Each arm of a spraying drone is a carbon tube, clamped between two frame plates by a lower seat and this upper half. We need 1,200 caps a year.

Datum: tube axis at the middle of the clamp; x along the tube, z up.

- Tube: 40 mm outside. It must be gripped without being crushed.
- A 4 x 50 mm dowel crosses the tube horizontally through its axis, 8.5 mm from the middle. It sets the tube's angle, and half of it lies in this part.
- Upper plate: its underside is at z = 25.
- M4 bolts come down through the plate at (±17, ±25). Two more M4 screws at (0, ±25) clamp the tube before the plate is fitted; their 7 mm heads bear on the cap and pass through 8 mm holes in the plate.
- Load: 82 N m of bending at the middle of the clamp and 140 N upward.
- The cap should fit either way round.

The same section runs the whole length, so the cap is cut from an extruded 6061 bar. Only the bore, the joint face with its grooves and the holes need machining.

It is 59 mm wide and 45 mm long. Spread over about 30 mm of that length, 82 N m becomes a pair of 2.7 kN forces; the outer one lifts the cap, and six M4 screws hold it down.

The joint face lies 0.1 mm above the tube's axis. With a matching seat below, the halves close after 0.2 mm and then bear on each other, so tightening further can't crush the carbon.

Two 4 mm half-round grooves cross the joint face, at x = ±8.5. The dowel needs one; the second lets the cap go on either way round.

Above the tube the section is hollowed to a wall of a little over 2 mm. That saves weight and leaves two solid 10 mm columns, which carry the screws and reach the plate at z = 25.

CAD program (build123d, mm):

```python
"""Seat cap. The upper half of an inner tube's clamp between the plates."""

from math import sqrt
from build123d import *

CLEAR = {3: 3.4, 4: 4.5, 5: 5.5}  # clearance holes
TUBE_D = 40
DOWEL_D = 4
DOWEL_X = 8.5
SEAT_H = 25
SEAT_GAP = 0.1  # seat and cap shut on each other, which limits the tube's squeeze
SEAT_W, SEAT_L, SEAT_BOLT_Y, SEAT_CHANNEL_W, SEAT_CHANNEL_H = 59, 45, 25, 30, 2.6
LEG_SCREW_PITCH = 24
SEAT_BOLT_X = LEG_SCREW_PITCH / sqrt(2)
ON = (Align.CENTER, Align.CENTER, Align.MIN)
TO_Y = Rot(-90, 0, 0)
BOTH = (1, -1)


def outline(points, plane=Plane.XY, radius=0):
    """A polygon on a plane, with rounded corners if a radius is given."""
    area = sum(a[0] * b[1] - a[1] * b[0] for a, b in zip(points, points[1:] + points[:1]))
    with BuildSketch(plane) as sketch:
        Polygon(*(points if area > 0 else points[::-1]), align=None)
        if radius:
            fillet(sketch.vertices(), radius)
    return sketch.sketch


SEAT_HOLES = [(x, y) for x in (-SEAT_BOLT_X, SEAT_BOLT_X) for y in (-SEAT_BOLT_Y, SEAT_BOLT_Y)]
PINCH_HOLES = [(0, SEAT_BOLT_Y), (0, -SEAT_BOLT_Y)]


def seat_section(spare=0):
    """With spare, the extrusion before its bore and joint faces are machined."""
    with BuildSketch(Plane.YZ) as section:
        with Locations((0, SEAT_GAP - spare)):
            Rectangle(SEAT_W, SEAT_H - SEAT_GAP + spare, align=(Align.CENTER, Align.MIN))
        Circle(TUBE_D / 2 - spare, mode=Mode.SUBTRACT)
        half = [(SEAT_CHANNEL_W / 2 + 4.5, SEAT_H), (SEAT_CHANNEL_W / 2 + 4.5, 15.5), (SEAT_CHANNEL_W / 2 + 1, 15.5), (SEAT_CHANNEL_W / 2 - 4, 19.8), (4, SEAT_H - SEAT_CHANNEL_H)]
        add(outline(half + [(-y, z) for y, z in half[::-1]]), mode=Mode.SUBTRACT)
    return section.sketch


def seat_half():
    """Grooved for the tube's dowel on both sides of its middle, so that it fits either way round."""
    with BuildPart() as half:
        extrude(seat_section(), SEAT_L / 2, both=True)
        with Locations(*[Pos(side * DOWEL_X, 0, SEAT_GAP) * TO_Y for side in BOTH]):
            Cylinder(DOWEL_D / 2, SEAT_W, mode=Mode.SUBTRACT)
    return half.part


with BuildPart() as cap:
    add(seat_half())
    with Locations(*SEAT_HOLES, *PINCH_HOLES):
        Cylinder(CLEAR[4] / 2, SEAT_H, align=ON, mode=Mode.SUBTRACT)

result = cap.part
```
